Among others, each robot has three distance sensors looking out through its bumper. This piece lines one opening and carries one sensor. 9,000 a year.

- Datum: the bumper's outer face at the opening's middle; depth counts inward.
- Opening: a trapezoid 38.2 wide at the top, 30.2 at the bottom, 31.2 high, with rounded corners. The bumper is PC-ABS, about 3 thick. A bevel widens the opening from 2.2 deep out to the face, so only the last 0.8 is straight. The face is curved, with a radius of 560 at the middle opening and 210 at the two outer ones; there the side toward the robot's nose also leans open by 32°, for the bumper's mould.
- Sensor: 18 × 9 × 5, two 2.4 mm eyes 5 apart, which need a clear view 15° to every side. It must sit at least 15 deep, out of reach of knocks.
- Room behind the bumper: 28 deep, including the sensor and its plug.
- Load: bumps and vibration only. It is visible from outside.

The sensor has to sit deep and still see 15° to every side, so the piece is a cup with its eye slot in the back. It is PC-ABS like the bumper, which makes bonding simple, and a two-plate mould forms it without slides.

The cup is 17 mm deep with a 2 mm back. The slot is 10 × 4 mm and sits in the upper half, and the sensor is bonded behind it. Below the slot, the floor falls toward the mouth at about 42°, well outside the 15° that the sensor needs. The underside follows the slope, which keeps that wall near 2 mm instead of a thick wedge.

The rim starts 1.5 mm behind the bumper's face at the opening's middle, and about 0.5 mm behind it at the sides of the two outer openings, where the bumper curves most, so a scrape meets the bumper first. Behind the rim the cup is 38.1 mm wide and would slip through the 38.2 mm opening, so a lip round the rim sets its depth. The lip is 39.1 mm wide and 32.1 mm high, 0.9 mm more than the opening each way. The cup goes in from outside until the lip lies on the opening's bevel, with 0.05 mm between them for adhesive. For each millimetre toward the face, that bevel opens by about 0.75 mm above, 1.2 mm at the sides and 1.7 mm below, and the lip follows it. In the two outer openings the side toward the nose leans away from the lip, which rests on the other three. No jig is needed: tape keeps the cup in place until the adhesive has set. Inside corners where the walls meet sill and back have a 0.8 mm radius; the blunt one between sill and back stays sharp.

The part in build123d (millimetres):

```python
"""Pocket bezel."""

from build123d import *

WALL = 3
RIB = 2
DRAFT = 1
ROOT = 0.8
POCKET = (38, 30, 31)
POCKET_DEEP = 17
LIP = ((-2.6, -0.44, 0.19), (-1.8, 0.54, -0.19), (-1.5, 0.55, -0.19))  # z, growth and shift in y: along the bumper's bevel, then a blunt edge
ALONG_X = Plane.YZ
CUT = Mode.SUBTRACT


def polygon(points, r=0):
    """All corners are rounded by r; a point's third number rounds that corner alone."""
    with BuildSketch() as shape:
        Polygon(*[p[:2] for p in points], align=None)
        if r:
            fillet(shape.vertices(), r)
        for x, y, radius in [p for p in points if len(p) > 2]:
            fillet(shape.vertices().sort_by_distance((x, y, 0))[0], radius)
    return shape.sketch


def stadium(long, wide, at=(0, 0), turn=0):
    with BuildSketch() as shape:
        with Locations(at):
            SlotOverall(long, wide, rotation=turn)
    return shape.sketch


def tapered(sketch, z0, z1, draft=DRAFT, on=Plane.XY):
    """The sketch at z0, extruded to z1 and narrowing on the way."""
    solid = extrude(sketch, abs(z1 - z0), dir=(0, 0, 1), taper=draft, mode=Mode.PRIVATE)
    return on * Pos(0, 0, z0) * (solid if z1 > z0 else solid.mirror(Plane.XY))


def pad(sketch, z0, z1, draft=DRAFT, mode=Mode.ADD, on=Plane.XY):
    add(tapered(sketch, z0, z1, draft, on), mode=mode)


def pocket(sketch, z0, z1, draft=DRAFT, on=Plane.XY):
    pad(sketch, z0, z1, draft, CUT, on)


def trapezoid(size, grow=0):
    top, bottom, high = size[0] / 2 + grow, size[1] / 2 + grow, size[2] / 2 + grow
    return polygon([(-bottom, -high), (bottom, -high), (top, high), (-top, high)], size[2] / 8 + grow)


size = POCKET
deep = POCKET_DEEP
cove = ROOT

back = size[2] * 0.45
rise = size[2] - back - 3
ramp = polygon([(-size[2] / 2 + 1, -1.7), (-size[2] / 2 + 1 + rise, -deep - 0.5), (-size[2] / 2 + 1 + rise, -deep - RIB - 0.5),
                (-size[2], -deep - RIB - 0.5), (-size[2], -1.7)])
with BuildPart() as cup:
    pad(trapezoid(size, 0.05), -1.5, -deep - RIB, 0.5)
    add(loft([Pos(0, y, z) * trapezoid(size, grow) for z, grow, y in LIP], ruled=True, mode=Mode.PRIVATE))  # stops the cup at its depth
    pocket(trapezoid(size, -1.5), -1.5, -deep, 0.5)
    add(tapered(ramp, -30, 30, 0, ALONG_X) & tapered(trapezoid(size, -0.7), -1, -deep - 1, 0.5))
    if cove:  # where the walls meet sill and back
        floors = cup.faces().filter_by(lambda face: face.normal_at().Z > 0.3 and face.center().Z < -2)
        fillet([edge for face in floors for edge in face.edges() if edge.center().Z < -WALL and (abs(edge.center().X) > 1 or edge.center().Y > rise / 2)], cove)
    add(Pos(0, 0, -3) * tapered(ramp, -30, 30, 0, ALONG_X), mode=CUT)
    pocket(stadium(10, 4, (0, size[2] / 2 - back / 2 - 1.2)), -deep + 1, -deep - 4, 0)

result = cup.part
```
